This is the lower half of a folding propeller's hub; a spray drone has four, so 2,000 a year. The motor's hub offers a flat face 32 mm across, a 10 mm spigot 4.5 mm high and four M4 threads at ±8 mm, ±8 mm. Two blades turn on 10 mm bolts 38 mm either side of the axis. Their roots are 32 mm across and 13 mm thick, with a 30 mm washer, 1.5 mm thick, above and below. A separate plate over the roots holds the bolts' upper ends. Under the hub each bolt has an M6 nut on an 18 mm washer, which must sit high, since a folded blade of another rotor passes beneath. Each blade must swing 105° from straight. At 3,900 rpm it pulls with 3.2 kN, half of it here. Rain and spray are constant.

Spigot bore, bolt holes and seating faces must agree closely or the propeller shakes. So I mill the holder from 6061-T6 bar and cut everything that fits in one set-up.

The base is 8 mm thick, with 32 mm round ends like the blade roots and a 26 mm waist. Under each bolt a 19 mm recess, 3 mm deep, lifts the nut and washer. That leaves 5 mm around the bolt. Its shank has to end 1 mm short of the recess, so that the nut can set the blade's friction: 1,600 N / (10 × 4 mm) = 40 MPa of bearing pressure.

Four posts rise to 24 mm. They set the 16 mm gap that root and washers need, and carry the upper plate. Long M4 screws pass through plate and posts into the motor, so one set of screws holds the whole hub. The 8 mm slots between the posts save mass. The posts end 18 mm from the axis, 4 mm short of the roots, and stop a blade only after it has swung past its folded place.

CAD program (CadQuery, mm):

```python
"""Blade holder."""

import cadquery as cq

CLEAR = {3: 3.4, 4: 4.5, 5: 5.5, 6: 6.6}  # clearance holes by thread
HOLDER_W, HOLDER_T, HOLDER_BLOCK, HOLDER_R, HOLDER_SCREW, HOLDER_PILOT = 26, 8, 18, 4, 8, 10
BLADE_PIVOT = 38
ROOT_T = 13
ROOT_R = 16
HOLDER_GAP = 8
HOLDER_BLEND = 10
THRUST_WASHER = (10.2, 30, 1.5)
HOLDER_H = HOLDER_T + 2 * THRUST_WASHER[2] + ROOT_T
BOLT_D = 10
NUT_SEAT_D, NUT_SEAT = 19, 3  # sunk, so that a folded front blade passes under the nuts, which are only drawn snug, to 200 N


def make_holder_plate():
    """Its ends are as large as the blades' roots."""
    ends = cq.Workplane("XY").rarray(2 * BLADE_PIVOT, 1, 2, 1).circle(ROOT_R).extrude(HOLDER_T)
    return (
        cq.Workplane("XY")
        .rect(2 * BLADE_PIVOT, HOLDER_W)
        .extrude(HOLDER_T)
        .union(ends)
        .edges("|Z")
        .filter(lambda e: abs(abs(e.Center().y) - HOLDER_W / 2) < 0.01)
        .fillet(HOLDER_BLEND)
    )


def make_blade_holder():
    """Four posts carry the plate and stop the blades' swing."""
    gaps = (
        cq.Workplane("XY")
        .rect(2 * HOLDER_BLOCK, HOLDER_GAP)
        .extrude(HOLDER_H)
        .union(cq.Workplane("XY").rect(HOLDER_GAP, 2 * HOLDER_BLOCK).extrude(HOLDER_H))
    )
    posts = (
        cq.Workplane("XY")
        .rect(2 * HOLDER_BLOCK, HOLDER_W)
        .extrude(HOLDER_H)
        .edges("|Z")
        .fillet(HOLDER_R)
        .cut(gaps)
    )
    return (
        make_holder_plate()
        .union(posts)
        .faces("<Z")
        .workplane(origin=(0, 0, 0))
        .hole(HOLDER_PILOT)
        .faces("<Z")
        .workplane(origin=(0, 0, 0))
        .rarray(2 * HOLDER_SCREW, 2 * HOLDER_SCREW, 2, 2)
        .hole(CLEAR[4])
        .faces("<Z")
        .workplane(origin=(0, 0, 0))
        .rarray(2 * BLADE_PIVOT, 1, 2, 1)
        .cboreHole(BOLT_D, NUT_SEAT_D, NUT_SEAT)
    )


result = make_blade_holder()
```
